At the elbow of a measuring arm a knob spins freely on a fixed spigot, so that the user can steer the arm with the second hand. This part keeps the knob on. Heights are from the spigot's end face, outward.
- Spigot: 53.5 mm across, with two 2.3 mm pilot holes, 12 mm either side of the axis, for tapping screws 2.9 x 9.5 (heads 5.5 mm across, 2.4 high).
- Knob: acetal, 54.4 mm bore, 67 mm across at its end, which lies 0.5 mm below the spigot's.
- Pull on the knob: 30 N.
- The knob must spin dry, without grease.
- The palm rests here: no proud screws, no sharp rim.
- Height: 8 mm at most. Make 600 a year.

A plain disc does this, screwed to the spigot's end so that the knob keeps its 0.5 mm gap. At 65 mm across it overlaps the knob's bore by 5.3 mm all round and stays 1 mm inside the knob's own edge.

It is 5 mm thick: 2.5 mm under the screw heads and 2.5 mm to sink them. That leaves 7 mm of each screw in the spigot. The outer 3 mm step in to 62 mm, and the rim has a 1.5 mm chamfer for the palm.

The material is acetal, which slides dry. Acetal on acetal is not the best-wearing pair, but it meets only 30 N and hand speed. At 600 a year a mould for a flat disc isn't worth having, so the cap is turned from rod.

CAD program (CadQuery, mm):

```python
"""Knob cap. The spigot's end face is at z = -54.5, and outward is toward -z."""

import cadquery as cq

CLEARANCE = {2: 2.4, 2.5: 2.9, 3: 3.4, 4: 4.5, 5: 5.5, 6: 6.6, 8: 9}
CAP_HEAD = {2: 3.8, 2.5: 4.5, 3: 5.5, 4: 7, 5: 8.5, 6: 10, 8: 13}
EDGE = 0.3
KNOB_Z = (-54, -35.5)


def counterbore(places, m, head):
    """Sized for ISO 4762 screws; at m = 3 it also takes the 2.9 mm tapping screws used here."""
    return places.cboreHole(CLEARANCE[m], CAP_HEAD[m] + 0.5, head)


KNOB_CAP_SCREWS = [(0, y) for y in (-12, 12)]

z = KNOB_Z[0] - 0.5
cap = (
    cq.Workplane("XY", origin=(0, 0, z))
    .circle(65 / 2)
    .extrude(-2)
    .edges("%CIRCLE")
    .chamfer(EDGE)
    .faces("<Z")
    .workplane(origin=(0, 0, 0))
    .circle(62 / 2)
    .extrude(3)
    .faces("<Z")
    .edges()
    .chamfer(1.5)
)
cap = counterbore(
    cap.faces("<Z").workplane(origin=(0, 0, 0)).pushPoints(KNOB_CAP_SCREWS), 3, 2.5
)

result = cap
```
